A latched rack cover has a little play on its steel brackets and would buzz when the fans run. Small cushions between cover and bracket must take up that play.

- Seat: a flat round plastic face, 7.1 mm across.
- Opposite it: a flat zinc-plated steel face, 2.9 mm away when latched.
- While the cover is being pushed on, the gap closes to 2.1 mm for a moment. The cushion must allow this and push back afterwards.
- Force when latched: about 2.5 N each.
- It stays on its seat when the cover is off, and is fitted by hand.
- Indoor air, 5 to 45 °C; squeezed for months at a time.
- Four to a cover, 200,000 a year.

The cushion has to yield 0.8 mm beyond its working squeeze without going solid, which suits a firm microcellular polyurethane foam. Self-adhesive strip holds it on its seat, and a steel-rule die cuts plain discs from it.

A 7 mm disc just fits the 7.1 mm seat. At 4 mm thick it is squeezed (4 − 2.9) / 4 = 28% when latched and 48% at the deepest push. A 3 mm pad would be squeezed only 3% and hardly press at all. The disc is also wider than it is thick, so it cuts cleanly and does not tip over.

The wanted 2.5 N over 38 mm² is 65 kPa at 28% squeeze, and the foam grade is chosen for that. Force after months of squeeze is to be tested.

The part in CadQuery (millimetres):

```python
"""Foam pad."""

import cadquery as cq

FOAM_D = 7
FOAM_T = 4

# self-adhesive, drawn at its free thickness
pad = cq.Workplane("XY").circle(FOAM_D / 2).extrude(FOAM_T)

result = pad
```
